Three equal spur gears stand in a row in the side of a robot's head, and the middle one needs a fixed axle. Heights are from the floor of the gear case.

The floor has a 12 mm locating hole, 5 deep, and below that an M6 thread through the casting. The gear turns on a double-row bearing, 15 × 35 × 15.9 mm, whose inner ring must stand from 10 to 25.9 mm and be clamped so that it can't creep. An M6 screw of class 12.9, with a washer 18 mm wide and 1.6 mm thick, is available for that. The case's cover begins at 35.8 mm.

Each neighbour pushes on the middle gear with up to 830 N, both in the same direction, so the axle takes 1,660 N at 19 mm height, the middle of the teeth. The load reverses with the motor. Fluid grease surrounds everything.

One long screw can hold everything, so the post is a bush with a 6.6 mm hole. Washer, bearing ring and post are clamped to the floor together.

A pilot 4 mm long finds the 12 mm hole without touching its bottom. Above it a 19 mm collar, 10 mm high, sets the bearing's height. The 15 mm journal ends at 25.6 mm, 0.3 mm below the top of the ring, so the washer presses on the ring first. It yields at about 3 kN, though, and bends down onto the post, which takes the rest of the preload. At a friction of 0.12 the ring's two faces then hold only some 700 N of the 1,660 N, and the ring would shift in its play at each reversal. So it must also be glued to the journal with retaining compound.

The load bends the journal at the collar by 1,660 N × 9 mm, or 47 MPa, so plain C45 is enough. At the floor 1,660 N × 19 mm tries to tip the post, with 56 MPa at the collar's edge. A preload of 15 kN presses that face with 88 MPa, so it stays closed.

Every surface is round about one axis, so the part is turned from bar.

The part in CadQuery (millimetres):

```python
"""Idler post."""

import cadquery as cq

LEAD = 0.5  # lead-in chamfer
SLIP = 0.06  # comes off a shaft or pilot that slides into its bore
RING_PLAY = 0.025  # round the ring of a bearing that slides into its seat or is glued there
CLEARANCE = {3: 3.4, 4: 4.5, 5: 5.5, 6: 6.6, 8: 9, 10: 11, 12: 13.5, 16: 17.5}
CASE_FLOOR = 96
SPUR_Y = 106
IDLER_BEARING = (15, 35, 15.9)

IDLER_PILOT = (12, 5)

POST_L = SPUR_Y + IDLER_BEARING[2] - CASE_FLOOR - 0.3  # short, so that the washer clamps the ring

result = (
    cq.Workplane("XY")
    .circle(9.5)
    .extrude(SPUR_Y - CASE_FLOOR)
    # bearing seat
    .faces(">Z")
    .workplane()
    .circle((IDLER_BEARING[0] - RING_PLAY) / 2)
    .extrude(POST_L - (SPUR_Y - CASE_FLOOR))
    .faces(">Z")
    .edges()
    .chamfer(LEAD)
    # pilot
    .faces("<Z")
    .workplane()
    .circle((IDLER_PILOT[0] - SLIP) / 2)
    .extrude(IDLER_PILOT[1] - 1)
    .faces("<Z")
    .edges()
    .chamfer(LEAD)
    # screw hole
    .faces("<Z")
    .workplane()
    .hole(CLEARANCE[6])
)
```
